- Job: holds a sensor head of a few kilograms high above a robot's load bed, and hides its cables.
- Datum: the top of the two feet, 470 apart, and the plane through them.
- The sensor head's plate sits 945 up, in the middle. Its housing covers 94 to each side.
- The mast is also tied to the frame 150 up, and clamped to the side rails 257 up.
- Data leads of up to 4.5 run from the head down to both feet. A stop button's lead joins one of them 504 up, from the rear.
- Someone may pull at the top with 300 N, fore or aft.
- Outdoors, with constant shaking.
- 150 a year.

A single bent tube gives both legs, the top bar and the cable duct without a joint in the way of the leads. I take 32 × 2 tube in S235, bent twice at a radius of 70, a little over twice its diameter, so leads slide round easily in the 28 bore.

Two 20 holes in the rear of the top bar, 60 to each side, lie inside the sensor housing and stay dry. A third, 504 up one leg, takes the stop button's lead.

That third hole is the weakest place. It lies 425 below the top and cuts the section modulus from 1.33 to about 0.63 cm³. Half the pull gives 150 × 0.425 = 64 N m there, about 100 MPa against 235. At the clamp the whole tube sees 76. The tube is powder-coated.

The model, in FreeCAD:

```python
"""Hoop. The origin is the middle of the top bar's axis, 929 above the top of the feet; +z is up and +y points to the rear.
BRACKET_Z, HOOP_Z, HOOP_TOP and STOP_PORT_Z count from the ground, 426 below the top of the feet."""

import math

import FreeCAD as App
import Part
from FreeCAD import Vector

RAIL_X = 235
TUBE_WALL = 2
BRACKET_H = 100
BRACKET_Z = 370
FOOT_T = 6
HOOP_D = 32
HOOP_TOP = 1355
HOOP_BEND = 70
HOOP_Z = BRACKET_Z + BRACKET_H / 2 + FOOT_T
HOOP_PATH = [
    Vector(-RAIL_X, 0, HOOP_Z - HOOP_TOP),
    Vector(-RAIL_X, 0, 0),
    Vector(RAIL_X, 0, 0),
    Vector(RAIL_X, 0, HOOP_Z - HOOP_TOP),
]
HOOP_PORT_X = 60
HOOP_PORT_D = 20
STOP_PORT_Z = 930


def bent_tube(path, d, bend):
    """Sweeps a tube along a polyline with square corners, each rounded to the bend radius."""
    edges = []
    start = path[0]
    for before, corner, after in zip(path, path[1:], path[2:]):
        back = (before - corner).normalize()
        ahead = (after - corner).normalize()
        arc_start = corner + back * bend
        arc_mid = corner + (back + ahead) * (bend * (1 - math.sqrt(0.5)))
        arc_end = corner + ahead * bend
        edges.append(Part.LineSegment(start, arc_start).toShape())
        edges.append(Part.Arc(arc_start, arc_mid, arc_end).toShape())
        start = arc_end
    edges.append(Part.LineSegment(start, path[-1]).toShape())
    centre = Part.Wire(edges)

    def sweep(radius):
        profile = Part.Wire([Part.makeCircle(radius, path[0], path[1] - path[0])])
        return centre.makePipeShell([profile], True, False)

    return sweep(d / 2).cut(sweep(d / 2 - TUBE_WALL))


def port(x, z):
    """A port through the rear wall of the tube."""
    return Part.makeCylinder(HOOP_PORT_D / 2, HOOP_D, Vector(x, 0, z), Vector(0, 1, 0))


hoop = bent_tube(HOOP_PATH, HOOP_D, HOOP_BEND)
hoop = hoop.cut(port(-HOOP_PORT_X, 0))
hoop = hoop.cut(port(HOOP_PORT_X, 0))
hoop = hoop.cut(port(-RAIL_X, STOP_PORT_Z - HOOP_TOP))

result = hoop
Part.show(result)
```
